An exhaust collar is screwed onto the roof of a gas cabinet, and the roof, 2.5 mm steel sheet, is too thin to hold its screws. Design what they screw into, under the roof.

From the collar's axis: the roof opening is 96 across, and six M5 x 16 screws stand on a 120 circle, the first on the cabinet's left-right axis. Above the roof's underside the screws pass 8.1 mm of flange, squeezed gasket and sheet. The gasket must be pressed evenly from 2 to 1.6 mm. A 12 mm sampling conduit runs close below, 15 behind the axis, and should find support there; no screw end may stand in its way.

The collar weighs under 3 kg, and the building carries the duct. The air may hold traces of process gas. Quantity: 200 a year.

Six loose nuts would need a second pair of hands inside the cabinet and would press the sheet only at six spots. A single ring backs the whole joint. It is cut from 8 mm S235 plate, tapped, welded under the roof and powder coated with it, with the threads plugged.

The thickness follows from the screws: 16 less 8.1 leaves 7.9 mm, so they fill the thread and end just inside the lower face. The conduit can lie flat against that face and be welded to it.

The bore is 96, flush with the roof opening, so the ring doesn't narrow the exhaust. The outside is 135. That leaves 5 mm of metal outside each thread and 9.5 mm inside, and a band 19.5 mm wide that keeps the thin roof flat under the gasket.

The model, in OpenSCAD:

```openscad
// Collar nut ring.

$fn = 192;

NUT_PLATE_T = 8;
COLLAR_D = 100;
COLLAR_WALL = 2;
FLANGE_D = 135;
FLANGE_PCD = 120;
FLANGE_HOLES = 6;
COLLAR_BORE = COLLAR_D - 2 * COLLAR_WALL;

bore = COLLAR_BORE;
t = NUT_PLATE_T;
hole = 5;

module flange_holes(bore, d) {
    circle(d = bore);
    for (i = [0 : FLANGE_HOLES - 1])
        rotate(i * 360 / FLANGE_HOLES)
            translate([FLANGE_PCD / 2, 0])
                circle(d = d);
}

linear_extrude(height = t)
    difference() {
        circle(d = FLANGE_D);
        flange_holes(bore, hole);
    }
```
